Three identical parts join the two side plates of a swinging wheel arm. One serves as the arm's pivot, one as its end stop, and one only ties the nose.

Interfaces:
- Plates 3 mm thick, inner faces 116 mm apart, with reamed 8 mm holes chamfered 0.4 mm on the inside.
- As the pivot, it turns in two plain bushes with a 12 mm bore.
- As the stop, it moves in slots 13.6 mm wide in two fixed cheeks, each just inside a plate.

When the bed drops onto the wheel, the slots' ends push on the stop with 4 kN in all. The wheel is off-centre, so one end takes 2.7 kN.

The plates must stay square to each other without a jig. Expect damp and disinfectant. Yearly need: 9,000.

One part must do three jobs, so the hardest ones set it: the pivot decides the surface, the stop decides the ends.

The body is 11.96 mm in diameter, centreless ground to run in the 12 mm bushes, and leaves room in the 13.6 mm slots. Its shoulders are 116 mm apart and set the plates' distance.

Beyond each shoulder stands a 7.95 mm pilot, 2.5 mm long. It locates the plate and carries the shear. With an M6 thread through it, the pilot keeps 21 mm² of steel: 2.7 kN gives 126 MPa, even if the screw helps nothing. Being shorter than the plate is thick, it lets the screw's head clamp the plate to the shoulder.

Free-cutting steel 11SMnPb30 suits a turned and tapped part at 9,000 a year. The threads are 18 mm deep. Zinc plating resists the cleaning.

CAD program (FreeCAD, mm):

```python
"""Tie bar."""

import FreeCAD as App
import Part
from FreeCAD import Vector

PLATE_GAP = 116
BAR_D, BAR_THREAD, BAR_TAPPED = 11.96, 6, 18
BAR_PILOT = (7.95, 2.5)
DOWN = Vector(0, 0, -1)


def turned(d, start, end, lead=0.3):
    """A turned piece from start to end along Z, with a lead-in chamfer on each outside edge."""
    piece = Part.makeCylinder(d / 2, end - start, Vector(0, 0, start))
    rims = [e for e in piece.Edges if isinstance(e.Curve, Part.Circle)]
    return piece.makeChamfer(lead, rims)


def piloted(d, length, edge=0.3):
    """A bar with a pilot beyond each of its shoulders, which are chamfered by edge."""
    pilot, long = BAR_PILOT
    ends = turned(pilot, -long, length + long)
    return turned(d, 0, length, lead=edge).fuse(ends).removeSplitter()


bar = piloted(BAR_D, PLATE_GAP)

# Tapped hole in each end
top = Vector(0, 0, PLATE_GAP + BAR_PILOT[1])
bottom = Vector(0, 0, -BAR_PILOT[1])
bar = bar.cut(Part.makeCylinder(BAR_THREAD / 2, BAR_TAPPED, top, DOWN))
bar = bar.cut(Part.makeCylinder(BAR_THREAD / 2, BAR_TAPPED, bottom))

result = bar
Part.show(result)
```
